Design the fender that keeps walls off one propeller of a 49 g indoor quadcopter.

Datum is the rotor shaft, with heights from the floor and angles from the arm's outward line. The blades reach 39.5 mm from the shaft, and their tips sweep from 39 mm height upward. Nothing may stand more than 44 mm from the shaft, or the craft outgrows its size class.

It mounts on the pod's flat top at 22.2 mm. A 5.8 mm shaft boss rises in the middle. Two holes, 2.0 mm wide and 3.2 mm deep, sit 6.2 mm from the shaft at ±54°. Each is lengthened to 2.7 mm toward the pod's middle plane and opens below into 3 mm of free height or more.

A wall may push with 0.5 N, up to 58° off the arm's line. Owners swap this part by hand, without tools. Yearly need: 240,000.

With 4.5 mm between the blades and the size limit, the rim sits at 43.8 mm radius. It is 1.3 mm wide, 2.7 mm high and tops out at 38 mm, below the tips' sweep. An arc of about 72° saves the mass of a ring.

Two curved spokes, 3.2 mm wide and 2.8 to 2.4 mm deep, rise from a collar that lies on the pod round the boss. At 58° a wall clears the blades by only 1.1 mm, and that sets the spokes' size. With spokes 2.1 mm wide and 1.9 to 1.7 mm deep, 0.5 N would bend the rim's end by about 1.5 mm, and the wall would meet the blades. The larger ones are at least four times as stiff (at the rim, 3.2 × 2.4³ against 2.1 × 1.7³), so the end gives about 0.4 mm and 0.7 mm is left. They add 0.3 g. Head-on, where the rim itself bends too, I estimate that 1.7 N bends it to the blades. The spokes' inner ends stand 0.85 mm above the collar, which is only 2 mm high so that it can give a little as the barbs pass.

Polypropylene, injection moulded, suits the bending and the snap fit. Each 1.94 mm peg carries a 0.3 mm barb on its outer side. The peg springs inward along the lengthened hole as the barb passes. A long ramp eases it in, and a 45° back lets it be pulled out. The mould parts along the spokes' middle, with two slides for the barbs.

The model, in CadQuery:

```python
"""Guard."""

import math
import cadquery as cq

GAP = 0.1                       # between neighbouring mouldings
LEAD = 0.3                      # lead-in chamfers
POD_ROOF = 22.2
GUARD_R, RIM_W, RIM_Z = 43.8, 1.3, (35.3, 38)
SPOKE_ANGLE, SPOKE_W, SPOKE_H = 34.5, 3.2, (2.8, 2.4)       # height at the collar and at the rim
SPOKE = [(6.2, 23.65), (14, 23.88), (21, 24.82), (27, 26.6), (33, 29.28), (39, 33.07), (43.1, 36.75)]     # (radius, z)
COLLAR_R, COLLAR_H, COLLAR_ANGLE = (4.7, 7.5), 2, 68
PEG_HOLE, PEG_L, PEG_R, PEG_ANGLE = 2, 3.2, 6.2, 54
PEG_PLAY = 0.06
PEG_NOSE = 1.8
PEG_BARB, BARB_D = 0.3, 1.6


def polar(radius, angle):
    return radius * math.cos(math.radians(angle)), radius * math.sin(math.radians(angle))


def turned(profile, x=0, y=0):
    """A solid of revolution about an upright axis, from (radius, z) corners."""
    return cq.Workplane("XZ").polyline(profile).close().revolve(360, (0, 0), (0, 1)).translate((x, y, 0))


def spoke_line(lift):
    """Points (radius, z) along a spoke's top (1), middle (0) or underside (-1)."""
    return [(r, z + lift * (SPOKE_H[0] + (SPOKE_H[1] - SPOKE_H[0]) * k / (len(SPOKE) - 1)) / 2) for k, (r, z) in enumerate(SPOKE)]


def at_pegs(body):
    """A body at both of a guard's pegs, its +y looking away from the pod's middle plane."""
    x, y = polar(PEG_R, PEG_ANGLE)
    return [body.translate((x, y, 0)), body.rotate((0, 0, 0), (0, 0, 1), 180).translate((x, -y, 0))]


def guard_peg():
    """A peg with a round barb toward +y: a long ramp to go in, and a back of 45 degrees to be pulled out."""
    r, barb, catch = (PEG_HOLE - PEG_PLAY) / 2, BARB_D / 2, POD_ROOF - PEG_L
    tip, back = catch - PEG_NOSE, PEG_BARB + GAP
    pin = turned([(0, tip), (r - LEAD, tip), (r, tip + LEAD), (r, POD_ROOF + 0.5), (0, POD_ROOF + 0.5)])
    return pin.union(
        turned([(0, tip + LEAD), (barb - back, tip + LEAD), (barb, catch - back - GAP), (barb, catch - PEG_BARB), (barb - back, catch + GAP), (0, catch + GAP)],
               0, r + PEG_BARB - barb))


under = spoke_line(-1)
spoke = (
    cq.Workplane("XZ")
    .spline(spoke_line(1))
    .lineTo(*under[-1])
    .spline(under[::-1])
    .close()
    .extrude(SPOKE_W / 2, both=True)
    .edges().filter(lambda e: e.Length() > 20).fillet(0.5)
)

collar = (
    cq.Workplane("XY", origin=(0, 0, POD_ROOF))
    .moveTo(*polar(COLLAR_R[0], -COLLAR_ANGLE))
    .lineTo(*polar(COLLAR_R[1], -COLLAR_ANGLE))
    .threePointArc((COLLAR_R[1], 0), polar(COLLAR_R[1], COLLAR_ANGLE))
    .lineTo(*polar(COLLAR_R[0], COLLAR_ANGLE))
    .threePointArc((COLLAR_R[0], 0), polar(COLLAR_R[0], -COLLAR_ANGLE))
    .close()
    .extrude(COLLAR_H)
    .edges("|Z").fillet(0.7)
    .faces(">Z").edges().fillet(0.4)
)

rim_angle, rim_inner = SPOKE_ANGLE + 1.3, GUARD_R - RIM_W
guard = (
    cq.Workplane("XY", origin=(0, 0, RIM_Z[0]))
    .moveTo(*polar(GUARD_R, -rim_angle))
    .threePointArc((GUARD_R, 0), polar(GUARD_R, rim_angle))
    .tangentArcPoint(polar(rim_inner, rim_angle), relative=False)
    .threePointArc((rim_inner, 0), polar(rim_inner, -rim_angle))
    .tangentArcPoint(polar(GUARD_R, -rim_angle), relative=False)
    .close()
    .extrude(RIM_Z[1] - RIM_Z[0])
    .faces("|Z").edges().fillet(0.45)
)
for a in (SPOKE_ANGLE, -SPOKE_ANGLE):
    guard = guard.union(spoke.rotate((0, 0, 0), (0, 0, 1), a))
guard = guard.union(collar)
for peg in at_pegs(guard_peg()):
    guard = guard.union(peg)

result = guard
```
